- Carries one propeller of a toy quadcopter and turns it at up to about 10,100 rpm.
- Datum: lower face of the gear's hub, on the axis, z up.
- Gear: plastic hub with a 2.0 mm bore, z 0 to 4.5. It must drive the shaft, and the shaft must pull up on it, without screws or glue.
- Bearings: two oil-filled bronze bushes, 2 mm bore, z 4.7 to 6.7 and 14.1 to 16.1.
- Loose collar: 2.1 mm bore, z 16.3 to 20.9.
- Propeller: sits above the collar, bottoms on the shaft's end at z 31.5, and is held by a 1.2 mm cross screw at z 29.75.
- Cover below: floor at z -1.65.
- With the propeller and the cover off, shaft and gear must drop out downward.
- Loads: 0.52 N of lift, 6 mN m peak torque, crash knocks. Damp air.
- Yearly need: 400,000.

Since the shaft leaves downward, nothing above the gear may be larger than the bushes' bore. All that holds the gear is therefore at the bottom end: a 3.2 mm head, 0.8 mm thick, that takes the lift, and a 4 mm long knurl, 2.1 mm over its crests, that cuts into the 2.0 mm bore and takes the torque. The head stops 0.85 mm above the cover's floor.

Cold heading forms the head from wire with almost no waste, which suits 400,000 a year. The knurl is rolled on, the cross hole drilled in a jig, and the journal ground to 1.97 mm for 0.03 mm of running clearance. Stainless steel 304 needs no plating in damp air.

Torque puts 16 x 6 / (π x 1.97³) = 4 MPa on the plain shaft; even tenfold at the cross hole is safe. The cross hole is 1.25 mm, so the 1.2 mm screw passes freely and threads only into the propeller.

The part in FreeCAD (millimetres):

```python
"""Rotor shaft."""

import FreeCAD as App
import Part
from FreeCAD import Vector

WALL = 0.75
ARM_FLOOR = -6.2
PROP_SCREW = (1.2, 5, 2.3, 1)
CARRIER_Z = ARM_FLOOR + WALL
BUSH_BORE = 2
BUSH_PROUD = 0.2
END_PLAY = 0.2  # at each end, between the gear's hub and the loose collar under the screwed propeller
GEAR_TOP = CARRIER_Z - BUSH_PROUD - END_PLAY
GEAR_HUB_L = 4.5
SHAFT_D, SHAFT_L, SHAFT_HEAD_D, SHAFT_HEAD_H, KNURL_D, KNURL_L = BUSH_BORE - 0.03, 31.5, 3.2, 0.8, 2.1, 4
SHAFT_Z = GEAR_TOP - GEAR_HUB_L
CROSS_Z = 19.4


def turned(outline, corners=()):
    """A body of revolution about z from its (radius, height) outline; corners: (point's number, fillet radius)."""
    points = [Vector(r, 0, z) for r, z in outline]
    half = Part.Face(Part.makePolygon(points + points[:1]))
    body = half.revolve(Vector(0, 0, 0), Vector(0, 0, 1), 360)
    for k, radius in corners:
        r, z = outline[k]
        rim = [e for e in body.Edges if isinstance(e.Curve, Part.Circle)
               and abs(e.Curve.Radius - r) < 1e-5 and abs(e.Curve.Center.z - z) < 1e-5]
        body = body.makeFillet(radius, rim)
    return body


def pin(d, start, end):
    """A plain cylinder from one point to another."""
    way = Vector(*end) - Vector(*start)
    return Part.makeCylinder(d / 2, way.Length, Vector(*start), way)


part = turned([(0, -SHAFT_HEAD_H), (SHAFT_HEAD_D / 2, -SHAFT_HEAD_H), (SHAFT_HEAD_D / 2, 0), (KNURL_D / 2, 0), (KNURL_D / 2, KNURL_L), (SHAFT_D / 2, KNURL_L),
               (SHAFT_D / 2, SHAFT_L - 0.3), (SHAFT_D / 2 - 0.3, SHAFT_L), (0, SHAFT_L)], [(1, 0.25)])
part = part.cut(pin(PROP_SCREW[0] + 0.05, (0, -SHAFT_D, CROSS_Z - SHAFT_Z), (0, SHAFT_D, CROSS_Z - SHAFT_Z)))

result = part
Part.show(result)
```
